Please design the rod-end cap of a small air cylinder that rocks on this cap. The datum is where the rod's axis crosses the rocking axis.

- The barrel, 32 mm bore and 36 outside, ends 9 mm behind the datum and is sealed here.
- Four M5 tie rods on a 31 mm square, threaded for 10 mm, end level with the datum. No nuts fit in front.
- The 12 mm rod needs a standard wrapped bush (12 x 14 x 12) and a rod seal (12 x 18 x 4.5).
- Two M8 screws on the rocking axis clamp bushes to flats 40 mm apart and reach 8 mm in.
- Air for the rod side enters by a G1/8 port.

In front of the datum, a lever slants from 13.6 mm at 9.5 mm off the axis to 10.8 at 20. At 9 bar the piston puts 724 N on the screws. Oil mist; 18,000 a year.

Flats 40 mm apart suggest 40 mm square bar. The cap is sawn from extruded 6061-T6, turned on the rod's axis, then drilled and tapped from its faces, with no casting tool.

A 31.9 mm spigot, 6 long, centres the barrel and carries a 29 x 2 O-ring. The tie rods screw into the cap itself: M5, tapped 12 deep for 9 mm of rod.

The bush goes in from the barrel side against a shoulder. The seal has its own 18 mm groove in front, under a boss that ends 13 mm from the datum and just clears the lever.

Because the bush fills the centre, the port cannot run straight to the axis. It stops 10 mm deep, and a 3 mm hole, 10.8 off the axis, leads from it to the spigot's face. That leaves 2.3 mm of metal beside the bush.

The M8 holes are threaded 10 deep and drilled 12, which stops 1 mm short of the bush's seat. That holds only for flat bottoms, as drawn, so these holes and the port must be finished with flat-bottomed drills. The point of an ordinary 118° drill is 2 mm long at 6.8 mm and would break into the seat, where air could leak out past the screw. At 8.8 mm it is 2.6 long, and would leave only 0.4 of the 3 mm between port and seat.

The model, in build123d:

```python
"""Front cap."""

import math
from types import SimpleNamespace as Sizes
from build123d import *

BORE = 32
SPIGOT_D = 31.9
SPIGOT_GROOVE = Sizes(d=29, width=2.65, land=1.3)  # for a 29 x 2 O-ring
ROD_HOLE_D = 13
SEAL_GROOVE = Sizes(d=18, width=5, land=1.5)
ROD_BUSH = Sizes(bore=12, d=14, length=12, depth=8)  # its shoulder lies that deep under the boss
PORT = Sizes(d=9.728, pitch=0.907, drill=8.8, thread=7.5, depth=10, way=5)  # G1/8
AIR_WAY = Sizes(d=3, off=10.8)  # from the port to the barrel, past the rod bush
PIVOT_TAP = Sizes(d=8, pitch=1.25, drill=6.8, thread=10, depth=12)  # M8
CHAMBER_D = 18  # room for the piston nut and the cushion sleeves
SLIM = Sizes(square=40, length=18, corner=2, spigot=6, boss_d=25, boss=4, collar_d=28, collar=1.5, pitch=31, port_y=0, chamber=18,
             tie=5, tie_pitch=0.8, tie_d=4.5, tie_hole=5.5, tie_in=9, tie_thread=10, cushion=False)  # each tie rod is run home in the front cap, to the run-out of its thread
TIE_TAP = Sizes(drill=4.2, thread=12)
SLEEVE_NUT = Sizes(d=9, length=14, seat=9.2, socket=6, socket_depth=4)
MOUTH_BREAK = 0.4
BUMPER = Sizes(d=25, depth=2, proud=1.5, press=0.2)  # in the rear cap of a cylinder without cushions
BUMPER_BEAD = Sizes(d=25.8, width=1, lead=0.3, groove_d=26, groove=1.1)  # snaps into an undercut at the floor of its seat
RELIEF = Sizes(d=26, depth=0.5)  # in a cushion cap, so that the piston never covers the bypass
CUSHION = Sizes(d=16, closing=25, opening=12, lead=2, taper=0.7, groove_d=21, groove=4, land=2)
NEEDLE = Sizes(y=8.5, z=6.5, d=6, pitch=0.5, drill=5.5, top=25.5, thread_end=16.5, tap_end=15.5, drill_end=14.5,
               bore=4.8, body_d=4.7, body_end=10.5, groove_d=3.15, groove=1.3, groove_at=11.7, stem_d=3, stem_end=9.5,
               tip_d=1, tip=6, seat=8, way=2.5, way_end=2, bypass=2, bypass_at=9.2,
               socket=2.5, socket_depth=2.5, pilot_depth=3.3, nut_af=8, nut=2)  # heights from the cylinder's axis
NEEDLE.shuts = NEEDLE.tip + (NEEDLE.stem_end - NEEDLE.tip) * (NEEDLE.way - NEEDLE.tip_d) / (NEEDLE.stem_d - NEEDLE.tip_d) - NEEDLE.seat  # until its cone seats
NEEDLE_LEAD = Sizes(d=5.3, angle=30)  # leads the needle's O-ring into its bore
LOW = (Align.CENTER, Align.CENTER, Align.MIN)
HIGH = (Align.CENTER, Align.CENTER, Align.MAX)


def outline(corners):
    """A closed outline through corners (x, y), or (x, y, radius) where they are rounded."""
    with BuildSketch(mode=Mode.PRIVATE) as sketch:
        turn = sum(a[0] * b[1] - a[1] * b[0] for a, b in zip(corners, [*corners[1:], corners[0]]))
        Polygon(*[c[:2] for c in (corners if turn > 0 else corners[::-1])], align=None)
        for x, y, *radius in corners:
            if radius:
                fillet(sketch.vertices().sort_by_distance((x, y, 0))[0], radius[0])
    return sketch.sketch


def half_section(points):
    """The half section (radius, z) of a round piece."""
    return Plane.XZ * outline(points)


def ring_groove(d, outside, z, width):
    return half_section([(d / 2, z), (outside / 2, z), (outside / 2, z + width), (d / 2, z + width)])


def tie_points(cap):
    return [(x * cap.pitch / 2, y * cap.pitch / 2) for x in (1, -1) for y in (1, -1)]


def port_plane(cap, height=None):
    """The face that carries the port; its x runs along the cylinder's y, its y against the cylinder's z."""
    return Plane(origin=(-(height or cap.square / 2), 0, 0), x_dir=(0, 1, 0), z_dir=(-1, 0, 0))


def side_plane(y):
    return Plane(origin=(0, y, 0), x_dir=(1, 0, 0), z_dir=(0, math.copysign(1, y), 0))


def cap_mouth(cap, front):
    """The first steps of a cap's bore, from the spigot's face: (diameter, depth)."""
    def led_in(d, depth):
        return [(d + 2 * MOUTH_BREAK, depth), (d, depth + MOUTH_BREAK)]

    if cap.cushion:
        return [(RELIEF.d, 0), (RELIEF.d, RELIEF.depth), *led_in(CHAMBER_D, RELIEF.depth)]
    return led_in(ROD_BUSH.d, 0) if front else [*led_in(BUMPER.d, 0), (BUMPER.d, BUMPER.depth)]


cap = SLIM
front = True

half, side = cap.length / 2, 1 if front else -1
mouth, top = -half - cap.spigot, half + cap.boss
with BuildPart() as body:
    with BuildSketch():
        RectangleRounded(cap.square, cap.square, cap.corner)
    extrude(amount=half, both=True)
    revolve(half_section([(0, -half), (0, mouth), (SPIGOT_D / 2 - 0.4, mouth), (SPIGOT_D / 2, mouth + 0.4), (SPIGOT_D / 2, -half)]), Axis.Z)
    revolve(ring_groove(SPIGOT_GROOVE.d, BORE, mouth + SPIGOT_GROOVE.land, SPIGOT_GROOVE.width), Axis.Z, mode=Mode.SUBTRACT)
    if cap.collar:
        with Locations((0, 0, half)):
            Cylinder(cap.collar_d / 2, cap.collar, align=LOW)
    if front:
        revolve(half_section([(0, half), (cap.boss_d / 2, half), (cap.boss_d / 2, top - 0.8), (cap.boss_d / 2 - 0.8, top), (0, top)]), Axis.Z)
        Cylinder(ROD_HOLE_D / 2, 4 * top, mode=Mode.SUBTRACT)
        with Locations((0, 0, mouth)):
            Cylinder(ROD_BUSH.d / 2, top - ROD_BUSH.depth - mouth, align=LOW, mode=Mode.SUBTRACT)
        revolve(ring_groove(0, SEAL_GROOVE.d, top - SEAL_GROOVE.land - SEAL_GROOVE.width, SEAL_GROOVE.width), Axis.Z, mode=Mode.SUBTRACT)
        with Locations(side_plane(cap.square / 2), side_plane(-cap.square / 2)):
            Cylinder(PIVOT_TAP.d / 2, PIVOT_TAP.thread, align=HIGH, mode=Mode.SUBTRACT)
            Cylinder(PIVOT_TAP.drill / 2, PIVOT_TAP.depth, align=HIGH, mode=Mode.SUBTRACT)
    chambered = cap.cushion or not front
    steps = [(d / 2, mouth + depth) for d, depth in cap_mouth(cap, front)]
    revolve(half_section([(0, mouth), *steps, (0, steps[-1][1])]), Axis.Z, mode=Mode.SUBTRACT)
    if not (front or cap.cushion):
        revolve(ring_groove(0, BUMPER_BEAD.groove_d, mouth + BUMPER.depth - BUMPER_BEAD.groove, BUMPER_BEAD.groove), Axis.Z, mode=Mode.SUBTRACT)
    if chambered:
        with Locations((0, 0, mouth)):
            Cylinder(CHAMBER_D / 2, cap.chamber, align=LOW, mode=Mode.SUBTRACT)
    with Locations(port_plane(cap)), Locations((side * cap.port_y, 0)):
        Cylinder(PORT.d / 2, PORT.thread, align=HIGH, mode=Mode.SUBTRACT)
        Cylinder(PORT.drill / 2, PORT.depth, align=HIGH, mode=Mode.SUBTRACT)
        if chambered:
            Cylinder(PORT.way / 2, cap.square / 2, align=HIGH, mode=Mode.SUBTRACT)
    if not chambered:
        with Locations((-AIR_WAY.off, 0, mouth)):
            Cylinder(AIR_WAY.d / 2, -mouth, align=LOW, mode=Mode.SUBTRACT)
    if cap.cushion:
        revolve(ring_groove(0, CUSHION.groove_d, mouth + CUSHION.land, CUSHION.groove), Axis.Z, mode=Mode.SUBTRACT)
        with Locations(port_plane(cap)), Locations((side * NEEDLE.y, NEEDLE.z)):
            for d, end in ((NEEDLE.d, NEEDLE.tap_end), (NEEDLE.drill, NEEDLE.drill_end), (NEEDLE.bore, NEEDLE.seat)):
                Cylinder(d / 2, cap.square / 2 - end, align=HIGH, mode=Mode.SUBTRACT)
            Cylinder(NEEDLE.way / 2, cap.square / 2 - NEEDLE.way_end, align=HIGH, mode=Mode.SUBTRACT)
        with Locations(port_plane(cap, NEEDLE.drill_end)), Locations((side * NEEDLE.y, NEEDLE.z)):
            Cone(0, NEEDLE_LEAD.d / 2, NEEDLE_LEAD.d / 2 / math.tan(math.radians(NEEDLE_LEAD.angle)), align=HIGH, mode=Mode.SUBTRACT)
        with Locations((-NEEDLE.bypass_at, side * NEEDLE.y, mouth)):
            Cylinder(NEEDLE.bypass / 2, -NEEDLE.z - mouth, align=LOW, mode=Mode.SUBTRACT)
    with Locations(*[(x, y, half) for x, y in tie_points(cap)]):
        if cap.cushion:
            Cylinder(SLEEVE_NUT.seat / 2, SLEEVE_NUT.length, align=HIGH, mode=Mode.SUBTRACT)
        if chambered:
            Cylinder(cap.tie_hole / 2, cap.length, align=HIGH, mode=Mode.SUBTRACT)
    if not chambered:
        with Locations(*[(x, y, -half) for x, y in tie_points(cap)]):
            Cylinder(cap.tie / 2, TIE_TAP.thread, align=LOW, mode=Mode.SUBTRACT)
            Cylinder(TIE_TAP.drill / 2, cap.length, align=LOW, mode=Mode.SUBTRACT)

result = body.part
```
